A robot's head nods on two uprights on its neck. Yours is the right one, and it also holds the servo. Datum: the tilt axis, on the upright's inner face.

Its foot lies flat against the side of the neck's collar, which is 38 mm wide and reaches from 58 to 92 mm below the axis. The collar has M3 threads 14.5 mm to either side, 72 and 62.5 mm below the axis. The axis runs in a 688 bearing (8 x 16 x 5 mm). The head's pin enters it from outside and is 10 mm thick up to the bearing.

The servo's back lies on your inner face and covers the bearing's place. It has M2 threads, 4 mm deep, 10.25 mm to either side, 8.3 and 32.75 mm below the axis. Outside, the head's leg swings 7.5 mm from the inner face. The head weighs 2.1 kg, and the servo stalls at 4.9 N m. Five a year.

Bearing seat and screw pattern must agree closely, so the upright is milled from aluminium plate rather than bent from sheet.

It is 6 mm thick, which leaves 1.5 mm to the swinging leg. The bearing seat is 5 mm deep from the inner face, and the last 1 mm forms a shoulder with a 13 mm hole, wide enough for the 10 mm pin. The servo's back then closes the seat, so the bearing needs no retaining ring.

The servo screws go in from outside. Counterbores 3 mm deep sink their heads clear of the leg and leave 3 mm of plate, so an M2 x 6 reaches 3 mm into the servo's 4 mm threads.

The outline is a 38 mm wide strip with a round top. At stall the servo twists the plate in its own plane: 4,900 N mm over 6 x 38 x 38 / 6 = 1,444 mm3 is 3.4 MPa, and about 5 MPa across the foot's screw holes. Each foot screw then takes about 80 N.

The model, in CadQuery:

```python
"""Neck fork. z = 0 bears on the collar and the servo; the tilt axis is z, and y is up."""

import cadquery as cq

SIDES = (-1, 1)  # back, front
CLEAR = {2: 2.4, 3: 3.4, 4: 4.5, 5: 5.5, 8: 9}  # clearance holes; a tapped hole is drawn at its major diameter
MAST_Z = (518, 1130)
COLLAR_T = 34
COLLAR_W = 38
COLLAR_ROOF, COLLAR_EAR_T = 3, 15  # the collar's top lies 3 above the end of the mast that it caps; the upright starts 15 above the collar's underside
COLLAR_Z = MAST_Z[1] + COLLAR_ROOF - COLLAR_T
FORK_Z = COLLAR_Z + COLLAR_EAR_T
FORK_T, FORK_SCREWS = 6, [(s * 14.5, z) for s in SIDES for z in (5, 14.5)]
FORK_BORE, FORK_SINK = 13, (4.5, 3)
TILT_BEARING = (8, 10.6, 16, 5)
TILT_SERVO_HOLES = [(s * 10.25, y) for s in SIDES for y in (-8.3, -32.75)]
TILT_Z = 1191
FORK_HOLES = [(x, z + FORK_Z - TILT_Z) for x, z in FORK_SCREWS]


def fork_plan():
    r, foot = COLLAR_W / 2, FORK_Z - TILT_Z
    return (
        cq.Workplane("XY")
        .moveTo(-r, 0)
        .lineTo(-r, foot)
        .lineTo(r, foot)
        .lineTo(r, 0)
        .threePointArc((0, r), (-r, 0))
        .close()
    )


seat = cq.Workplane("XY").circle(TILT_BEARING[2] / 2).extrude(TILT_BEARING[3])  # H7 seat for a 688

fork = (
    fork_plan()
    .extrude(FORK_T)
    .cut(cq.Workplane("XY").circle(FORK_BORE / 2).extrude(FORK_T))
    .cut(seat)
    .faces("<Z")
    .edges(cq.selectors.NearestToPointSelector((0, 0, 0)))
    .chamfer(0.3)
)
fork = (
    fork.copyWorkplane(cq.Workplane("XY", origin=(0, 0, FORK_T)))
    .pushPoints(FORK_HOLES)
    .hole(CLEAR[3])
    .pushPoints(TILT_SERVO_HOLES)
    .cboreHole(CLEAR[2], FORK_SINK[0], FORK_SINK[1])
)

result = fork
```
